- Job: the small gear of a spur pair that turns a robot's last axis.
- Datum: outer face of the bearing next to it; heights count away from the bearing.
- Shaft: a hexagon 7.9 mm across flats, ending at 7.5 mm, with an M4 thread in its end.
- Bearing: its inner ring, 12 mm inside and 17 outside, must be clamped through this part.
- Mate: a 72-tooth gear, module 1, 20°, at 46 mm centre distance, lying from 5 to 12 mm.
- Room: a reducer's face at 13 mm; nothing may touch it, screw included.
- Torque 0.95 N m rated, 2.1 peak, reversing; 4,100 rpm; grease.
- 300 a year.

A centre distance of 46 mm with a 72-tooth mate leaves 20 teeth of module 1. At peak they carry 2.1 N m at a radius of 10 mm, 210 N. On a 7 mm face that is about 95 MPa at the tooth root, which reverses at speed, so the gear is 16MnCr5, hobbed and case-hardened.

Below the teeth a 16.5 mm collar, 5 mm long, reaches back to the bearing and presses on its inner ring alone. A broached hexagon carries the torque over 7.5 mm of shaft.

A washer and button head on the front face would end beyond 15 mm and foul the reducer. I sink them in a recess 12.5 mm across and 4 deep. The head then ends at 11.2 mm, and 2.5 mm of steel remains under the tooth roots. The recess floor is 0.5 mm beyond the shaft's end, so the screw really clamps.

CAD program (CadQuery, mm):

```python
"""Twist pinion. The bearing's outer face, from which the brief counts, lies at z = 50; z grows away from the bearing."""

import math
import cadquery as cq


def polar(radius, angle):
    return (radius * math.cos(math.radians(angle)), radius * math.sin(math.radians(angle)))


TWIST_MODULE = 1
TWIST_PINION = 20
HEXAGON = 8
COUNTER_BEARING, COUNTER_LEVELS = (12, 28, 8), (17, 42)
TWIST_GEARS, PINION_RECESS = (55, 62), (12.5, 58)
LEAD = 0.4


def tooth_gap(module, teeth, addendum, dedendum, backlash, start, end):
    """The gap between two involute teeth of 20 degrees, on the x axis; its root lies below the base circle."""
    pitch = module * teeth / 2
    base, root, tip = pitch * math.cos(math.radians(20)), pitch - dedendum * module, pitch + (addendum + 0.1) * module
    middle = (base + tip) / 2

    def flank(radius, side):
        involute = [math.tan(a) - a for a in (math.acos(min(base / radius, 1)), math.radians(20))]
        return polar(radius, side * math.degrees((math.pi * module / 2 + backlash) / (2 * pitch) + involute[0] - involute[1]))

    return (
        cq.Workplane("XY", origin=(0, 0, start))
        .moveTo(*flank(root, 1))
        .lineTo(*flank(base, 1))
        .threePointArc(flank(middle, 1), flank(tip, 1))
        .lineTo(tip + module / 2, 0)
        .lineTo(*flank(tip, -1))
        .threePointArc(flank(middle, -1), flank(base, -1))
        .lineTo(*flank(root, -1))
        .close()
        .extrude(end - start)
    )


def spur_teeth(blank, module, teeth, start, end):
    """Cuts the teeth into a blank; a tooth stands on the x axis."""
    gap = tooth_gap(module, teeth, 1, 1.25, 0.06 * module, start, end)
    for i in range(teeth):
        blank = blank.cut(gap.rotate((0, 0, 0), (0, 0, 1), (i + 0.5) * 360 / teeth))
    return blank


start = COUNTER_LEVELS[1] + COUNTER_BEARING[2]
shoulder, end = TWIST_GEARS
shaft_radius, tip_radius = 16.5 / 2, TWIST_MODULE * (TWIST_PINION + 2) / 2

# shaft and gear blank, with a lead-in at both ends
part = (
    cq.Workplane("XZ")
    .polyline([
        (0, start),
        (shaft_radius - LEAD, start),
        (shaft_radius, start + LEAD),
        (shaft_radius, shoulder),
        (tip_radius, shoulder),
        (tip_radius, end - LEAD),
        (tip_radius - LEAD, end),
        (0, end),
    ])
    .close()
    .revolve(360, (0, 0, 0), (0, 1, 0))
)

# recess and hexagon
part = part.cut(
    cq.Workplane("XY", origin=(0, 0, PINION_RECESS[1])).circle(PINION_RECESS[0] / 2).extrude(end - PINION_RECESS[1])
)
part = part.cut(
    cq.Workplane("XY", origin=(0, 0, start)).polygon(6, HEXAGON / math.cos(math.radians(30))).extrude(end - start)
)

result = spur_teeth(part, TWIST_MODULE, TWIST_PINION, *TWIST_GEARS)
```
